Design the corner post of a 140 mm wide side box on an air shower. It carries the hinged side of a door frame and the edge of the inner wall panels. One per cabin, 300 a year.

Measure from the cabin's end face (e), from the passage wall plane (w) and from the floor (z). The post stands on a base at z 25 and ends at z 2100. The door frame is 70 deep from e; its M5 screws sit at e 35, z 242.5, 742.5, 1242.5 and 1742.5, and may be 1.5 out of place. Panel screws, M4, are at e 86, z 120, 545, 625, 920, 1280, 1575, 1645 and 1925. They share their seat with a foam strip 10 wide at e 76.5, whose back lies 15 behind w. The side sheet's 20 mm lap lies behind the end face's outer edge. Above z 1960 a cap fills the wall plane from e 66.5 inward. A door buffer's M6 stud enters the end face at w 100.5, z 992.5; a separate backing takes its thrust. Filtered air passes inside.

One folded sheet can be end wall, door jamb and panel seat at once, so the box needs no separate frame. The section runs 140 across the end face, 70 back along the door frame, steps in 15, and ends in a 30 mm seat. That seat has room for the foam strip and the row of panel screws side by side.

The steel is 1.2 mm and galvanised under its powder coat, because the inside carries filtered air. At 300 a year it is laser cut and folded. All three folds share one inside radius of 2.5.

The frame's four holes are 8 mm for M5, which takes up the 1.5 mm scatter. The eight panel holes are 7.1, for pressed-in standoffs, since 1.2 mm sheet is too thin for an M4 thread. The buffer's stud gets a 7 mm hole. Above z 1960 the seat and step are cut away, leaving a 0.2 mm root gap for welding the cap.

CAD program (FreeCAD, mm):

```python
"""Slim rear post. x is w and z is the height from the floor; y runs from the middle of the cabin's depth, with the end face at y = -500, so e = y + 500."""

from math import cos, radians, sin, sqrt

import FreeCAD as App
import Part
from FreeCAD import Vector

PASSAGE, DEPTH, HEIGHT = 800, 1000, 2100
SLIM_BOX = 140
ROOF = 140
BASE = 25
FLOOR, CEILING = 75, HEIGHT - ROOF
T = 1.2
SEAM = 0.2  # root gap of welded butts
R_LONG = 2.5  # inside radius of the full-height folds
CORNER = T + R_LONG
FRAME_DEPTH = 70
END = DEPTH / 2
POST = END - FRAME_DEPTH  # the shells step back here as panel seats
RECESS, LIP = 15, 400  # depth and edge of the panel seats
LOW_SEAM, HIGH_SEAM = 590, 1610
POST_Y = END - FRAME_DEPTH / 2
WIDE = {4.2: 5, 5: 6, 6: 7, 10: 12}  # where folds and welds add their scatter
FLOAT = {5: 8, 6: 9}
STANDOFFS = {3: 4.2, 4: 7.1}
LOWER, MIDDLE, UPPER = (FLOOR + 1, LOW_SEAM), (LOW_SEAM, HIGH_SEAM), (HIGH_SEAM, CEILING - 1)
SCREW_Y, SCREW_Z = 414, {LOWER: (120, 545), MIDDLE: (625, 920, 1280, 1575), UPPER: (1645, 1925)}
WALL_SCREWS = [(s * SCREW_Y, z) for heights in SCREW_Z.values() for z in heights for s in (-1, 1)]
DOOR_Z = (CEILING + BASE) / 2
FRAME_FACE = 50
JAMB_STRAPS = (-750, -250, 250, 750)
HINGE_GAP = 7
HINGE_X, HINGE_Y = FRAME_FACE + HINGE_GAP / 2 - PASSAGE / 2, -7
SWING = 155
BUFFER = 85
BUFFER_R = 15
BUFFER_X = ((BUFFER_R - BUFFER - HINGE_Y) * cos(radians(SWING)) + BUFFER_R + HINGE_Y) / sin(radians(SWING)) - HINGE_X - PASSAGE / 2


def bent(points, t=T, radius=R_LONG):
    """Section of a sheet with square folds. The metal lies left of the line; radius is the inside radius."""
    line = [Vector(x, y, 0) for x, y in points]
    ways = [(b - a).normalize() for a, b in zip(line, line[1:])]
    lefts = [Vector(-w.y, w.x, 0) for w in ways]
    other = [p + (a + b) * (t / (1 + a.dot(b))) for p, a, b in zip(line, lefts[:1] + lefts, lefts + lefts[-1:])]

    # each corner with its radius, along the line and back on the other side
    there, back = [(line[0], 0)], [(other[0], 0)]
    for k in range(1, len(line) - 1):
        left = ways[k - 1].cross(ways[k]).z > 0
        there.append((line[k], radius + t if left else radius))
        back.append((other[k], radius if left else radius + t))
    there.append((line[-1], 0))
    back.append((other[-1], 0))
    corners = there + back[::-1]

    edges = []
    start = line[0]
    for k in range(1, len(corners)):
        p, r = corners[k]
        a = (corners[k - 1][0] - p).normalize() * r
        b = (corners[(k + 1) % len(corners)][0] - p).normalize() * r
        edges.append(Part.LineSegment(start, p + a).toShape())
        if r:
            edges.append(Part.Arc(p + a, p + (a + b) * (1 - sqrt(0.5)), p + b).toShape())
        start = p + b
    edges.append(Part.LineSegment(start, line[0]).toShape())
    return Part.Face(Part.Wire(edges))


def holes(d, way, points, depth=4):
    """Cylinders that reach the depth to both sides of the points."""
    return [Part.makeCylinder(d / 2, 2 * depth, Vector(*p) - way * depth, way) for p in points]


X = Vector(1, 0, 0)
Y = Vector(0, 1, 0)


def box_end(width, hand):
    """From a panel seat round one end of a box to its outer wall; hand is the sign of y."""
    return [(x, hand * y) for x, y in ((RECESS, LIP), (RECESS, POST), (0, POST), (0, END), (width, END))][::-hand]


def post(width, hand):
    section = bent(box_end(width, hand))
    section.translate(Vector(0, 0, BASE))
    part = section.extrude(Vector(0, 0, HEIGHT - BASE))
    corner = Vector(0, min(0, hand * (POST + CORNER)), CEILING - SEAM)
    part = part.cut(Part.makeBox(RECESS + T, POST + CORNER, ROOF + SEAM, corner))
    part = part.cut(holes(STANDOFFS[4], X, [(RECESS, y, z) for y, z in WALL_SCREWS if hand * y > 0]))
    return part.cut(holes(FLOAT[5], X, [(0, hand * POST_Y, DOOR_Z + z) for z in JAMB_STRAPS]))


hand = -1

part = post(SLIM_BOX, hand)
part = part.cut(holes(WIDE[6], Y, [(BUFFER_X, hand * END, DOOR_Z)]))

result = part.removeSplitter()
Part.show(result)
```
